Two round fender bars run along the outside of each track frame on a seabed crawler, to take knocks from boulders. Design the upright piece that ties both bars to the frame's side plate.

Use the lower bar's axis as datum for heights. The upper bar is 380 mm above it, and the side plate's top edge is at 770 mm. Both bars are 60 mm in diameter and lie against the plate. The track shoes overhang the plate's face by 135 mm, and nothing here may stand out beyond them.

When the vehicle leans on a boulder, allow 300 kN straight inward on any 100 mm of height. Sand and sea water all round. There are two on each side of the vehicle, so four a year.

A boulder should meet a solid edge here, before it can bend a bar between its welds. So the rib is a 50 mm plate of S355 set on edge against the frame, flame-cut and welded on. 300 kN on 100 mm of that edge is 60 MPa.

It stands 105 mm out, which keeps it 30 mm inside the shoes. Two slots open toward the frame, 60.4 mm wide, and straddle the bars where they lie. The bars run through uncut, and 45 mm of steel remains outside each.

The rib starts 70 mm below the lower bar's axis, so that there is metal under the slot, and ends flush with the side plate's top edge, 840 mm in all. Its outer corners are rounded, 40 mm below and 60 mm above, so that rocks slide off.

CAD program (build123d, mm):

```python
"""Upright rib. x runs out from the side plate's face and y up from the ground; the lower bar's axis, the datum for heights, lies at y = 1000."""

import math
from build123d import *

GAP = 0.2  # fit-up for welding; a cut hole is dressed to the measured tube or boss that it takes
BEVEL, ROOT_FACE = 30, 4  # plates are spliced by a double-V weld of full penetration, ground flush
EDGE_BREAK = 0.5  # ground onto the cut edges that stand free, before blasting
FRAME_TOP = 1770
RIB_D = 60
RIB_Z = (1000, 1380)
HULL_REAR = 9650
Z = Vector(0, 0, 1)


def tangents(circles):
    """For circles (x, y, r) taken anticlockwise: the direction of the outward normal of each tangent to the next."""
    return [math.atan2(b[1] - a[1], b[0] - a[0]) - math.acos((a[2] - b[2]) / math.dist(a[:2], b[:2])) for a, b in zip(circles, circles[1:] + circles[:1])]


def rim(circle, turn):
    return circle[0] + circle[2] * math.cos(turn), circle[1] + circle[2] * math.sin(turn)


def outline(corners, radius=0):
    """A polygon, with its corners rounded if a radius is given."""
    turn = sum(a[0] * b[1] - a[1] * b[0] for a, b in zip(corners, corners[1:] + corners[:1]))
    with BuildSketch() as sketch:
        Polygon(*(corners if turn > 0 else corners[::-1]), align=None)
        if radius:
            fillet(sketch.vertices(), radius)
    return sketch.sketch


def wrap(circles):
    """The outline that runs anticlockwise round corners (x, y) and circles (x, y, r)."""
    circles = [(*c, 0)[:3] for c in circles]
    turns = tangents(circles)
    with BuildSketch() as sketch:
        with BuildLine():
            for k, circle in enumerate(circles):
                if circle[2]:
                    half = turns[k - 1] + (turns[k] - turns[k - 1]) % math.tau / 2
                    ThreePointArc(rim(circle, turns[k - 1]), rim(circle, half), rim(circle, turns[k]))
                Line(rim(circle, turns[k]), rim(circles[(k + 1) % len(circles)], turns[k]))
        make_face()
    return sketch.sketch


def plate(shape, thick, holes=(), windows=(), splice=None, broken=False, slots=()):
    """A flat plate on z = 0, with round holes (x, y, d) and windows. splice (X or Y, place) is the edge that is bevelled for a butt weld.

    broken chamfers outline and windows; slots are filled by welds, and stay square."""
    with BuildPart() as part:
        with BuildSketch():
            add(shape)
            for window in windows:
                add(window, mode=Mode.SUBTRACT)
            for d in {hole[2] for hole in holes}:
                with Locations([hole[:2] for hole in holes if hole[2] == d]):
                    Circle(d / 2, mode=Mode.SUBTRACT)
        extrude(amount=thick)
        if broken:
            rims = [wire for face in part.faces().filter_by(Plane.XY) for wire in (face.outer_wire(), *face.inner_wires().filter_by(lambda wire: len(wire.edges()) > 1))]
            chamfer([edge for wire in rims for edge in wire.edges()], EDGE_BREAK)
        if slots:
            with BuildSketch():
                add(slots)
            extrude(amount=thick, mode=Mode.SUBTRACT)
        if splice:
            way, at = splice
            deep = (thick - ROOT_FACE) / 2
            wide = deep * math.tan(math.radians(BEVEL))
            with BuildSketch(Plane(way * at, x_dir=way, z_dir=way.cross(Z))):
                add([outline([(-wide, face), (wide, face), (0, root)]) for face, root in ((0, deep), (thick, thick - deep))])
            extrude(amount=HULL_REAR, both=True, mode=Mode.SUBTRACT)
    return part.part


low, high, out = RIB_Z[0] - 70, FRAME_TOP, 105
slots = [wrap([(-10, z - RIB_D / 2 - GAP), (RIB_D / 2, z, RIB_D / 2 + GAP), (-10, z + RIB_D / 2 + GAP)]) for z in RIB_Z]

result = plate(wrap([(0, low), (out - 40, low + 40, 40), (out - 60, high - 60, 60), (0, high)]), 50, windows=slots, broken=True)
```
